On a camera dolly the drive wheel clips onto the housing as a module, and this is the part of it that stands still. From the housing's end face, a spigot of 37.6 mm runs out 14 mm, with a 3.3 mm keyway on top. At 22° below level on each side sits a finger catch, 12 mm wide and reaching 7.5 mm out; its 4 mm wide barb holds at 9.6 mm, reaches a radius of 24.1 mm, slopes at 25° down to 21.9 mm at its tip, 14.9 mm out, and can drop 2 mm. The wheel turns with a 24 mm boss, whose 30.4 mm flange presses outward with 8 N through a 1 mm ring at 15.5 mm. The wheel's web lies at 26 mm, inside a rim of 58.6 mm bore that starts at 20.5 mm. It goes on with one push; 10,000 a year.

The latch lips are loaded as long as the wheel is on, so I mould the hub in glass-filled nylon, which creeps less than an unfilled plastic.

- **Sleeve:** 42 mm outside and 37.9 mm at its mouth, with a 3 mm key that stops it turning.
- **Lips:** thickened blocks surround the barbs of both catches. Each lip stands at 22.8 mm radius, so the barb holds 1.3 mm and clears by 0.7 mm when pressed down. The barb's slope starts 0.9 mm below the lip, so a push drives the barb under it; a small chamfer eases the lip's edge.
- **Play:** the 8 N on the inner step keeps the lips against the barbs.
- **Boss:** a 24.8 mm bore leaves 0.4 mm round the turning boss.
- **Push:** the tube ends 0.4 mm short of the web, so a push on the wheel lands there and drives the hub home.

A dished flange of 55 mm fills most of the rim's open side, with 1.8 mm left round it except at two notches, above and below.

CAD program (CadQuery, mm):

```python
"""Wheel hub. Sleeve, dished flange and catch blocks, drawn as the boss's 8 N hold it against the barbs. The wheel pushes it home by its tube.
x runs along the axis toward the wheel, with the housing's end face at x = 61 (BARREL_L); z is up"""

import math

import cadquery as cq

BARREL_L = 61
DRAFT = 0.7
SPIGOT_R = 18.8
KEY_W = 3
HUB_R, HUB_X, FLANGE_R, FLANGE_X = 21, 77, 27.5, 81.3
NOTCH_R, NOTCH_HALF = 24, 20
CATCH_ANGLE = 22
CATCH_W = 12
CATCH_X = (61.1, 68.5)
BARB_X = 70.6
BARB_R = 24.1
LIP_R = 22.8
LATCH_GAP = 0.3
FIN_W = 4
FIN_R = (16, 18.5, 23)
BLOCK_X, BLOCK_R, BLOCK_W = 67.5, 26, 13
DOG_R = 12
WEB_X = 87
HUB_BORE_R = DOG_R + 0.4
HUB_STEP_X = 76.5
HUB_END_X = WEB_X - 0.4
RADIAL = (90 + CATCH_ANGLE, -90 - CATCH_ANGLE)  # turns about x that point z out through a catch


def polar(radius, degrees):
    return radius * math.cos(math.radians(degrees)), radius * math.sin(math.radians(degrees))


def outline(*corners):
    """A closed outline through corners (u, v), or (u, v, radius) where one is rounded."""
    points = [corner[:2] for corner in corners]
    sketch = cq.Sketch().polygon(points + points[:1])
    for u, v, *radius in corners:
        if radius:
            sketch = sketch.vertices(cq.selectors.NearestToPointSelector((u, v, 0))).fillet(radius[0]).reset()
    return sketch


def facing_housing(x):
    """A workplane across the axis that looks toward the housing, with z up"""
    return cq.Workplane(cq.Plane(origin=(x, 0, 0), xDir=(0, -1, 0), normal=(-1, 0, 0)))


def button_room(more):
    """The room for the catch's button, round toward the wheel."""
    half = CATCH_W / 2 + more
    centre = CATCH_X[1] - CATCH_W / 2
    return (
        cq.Workplane("XY", origin=(0, 0, 15))
        .moveTo(centre, half)
        .lineTo(CATCH_X[0] - more, half)
        .lineTo(CATCH_X[0] - more, -half)
        .lineTo(centre, -half)
        .threePointArc((centre + half, 0), (centre, half))
        .close()
        .extrude(15)
    )


def latch_tunnel():
    """The room for a barb behind the hub's lip, open toward the wheel"""
    low, high, length = FIN_R[1] - 0.5, BARB_R + 0.25, 12
    widening = 2 * length * math.tan(math.radians(0.55))
    return (
        cq.Workplane("YZ", origin=(BARB_X, 0, (low + high) / 2))
        .rect(7, high - low)
        .workplane(offset=length)
        .rect(7 + widening, high - low + widening)
        .loft(ruled=True)
    )


front, socket, end = BARREL_L + LATCH_GAP, SPIGOT_R + 0.15, HUB_END_X
profile = outline(
    (front, socket + 0.5), (front, HUB_R - 0.2), (HUB_X, HUB_R), (HUB_X + 0.6, 26.2, 2.5), (FLANGE_X, FLANGE_R),
    (FLANGE_X + 1, FLANGE_R), (FLANGE_X + 1, FLANGE_R - 1.6), (HUB_X + 2.4, 24.8, 1), (HUB_X + 2, HUB_BORE_R + 2.1, 1), (end, HUB_BORE_R + 2, 0.5),
    (end, HUB_BORE_R + 0.2), (HUB_STEP_X + 0.3, HUB_BORE_R), (HUB_STEP_X, HUB_BORE_R + 0.3), (HUB_STEP_X, socket - 0.16), (front + 0.5, socket),
)
hub = cq.Workplane("XY").placeSketch(profile).revolve(360, (0, 0, 0), (1, 0, 0))

for middle in (90, -90):
    across = cq.Workplane("YZ", origin=(HUB_X - 1, 0, 0))
    notch = across.polyline([(0, 0), polar(40, middle - NOTCH_HALF), polar(40, middle + NOTCH_HALF)]).close().extrude(8)
    hub = hub.cut(notch.cut(across.circle(NOTCH_R).extrude(8)))

key = facing_housing(HUB_STEP_X).center(0, (16.8 + 20) / 2).rect(KEY_W, 20 - 16.8).extrude(HUB_STEP_X - BARREL_L - 3, taper=DRAFT)
hub = hub.union(key)

half = BLOCK_W / 2
block = (
    facing_housing(FLANGE_X - 2)
    .placeSketch(outline((-half, 19), (half, 19), (half, BLOCK_R, 1.2), (-half, BLOCK_R, 1.2)))
    .extrude(FLANGE_X - 2 - BLOCK_X, taper=DRAFT)
    .cut(cq.Workplane("YZ").circle(HUB_R - 0.5).extrude(end))
)
# the barb's way under the chamfered lip, and the tunnel behind the lip
mouth = CATCH_X[1] - 0.5
barb_way = (
    cq.Workplane("XZ")
    .polyline([(mouth, 15), (mouth, LIP_R + 0.7), (mouth + 1.5, LIP_R), (BARB_X, LIP_R), (BARB_X, 15)])
    .close()
    .extrude(FIN_W / 2 + 0.4, both=True)
)
for angle in RADIAL:
    hub = hub.union(block.rotate((0, 0, 0), (1, 0, 0), angle))
    for room in (button_room(LATCH_GAP + 0.1), barb_way, latch_tunnel()):
        hub = hub.cut(room.rotate((0, 0, 0), (1, 0, 0), angle))

result = hub
```
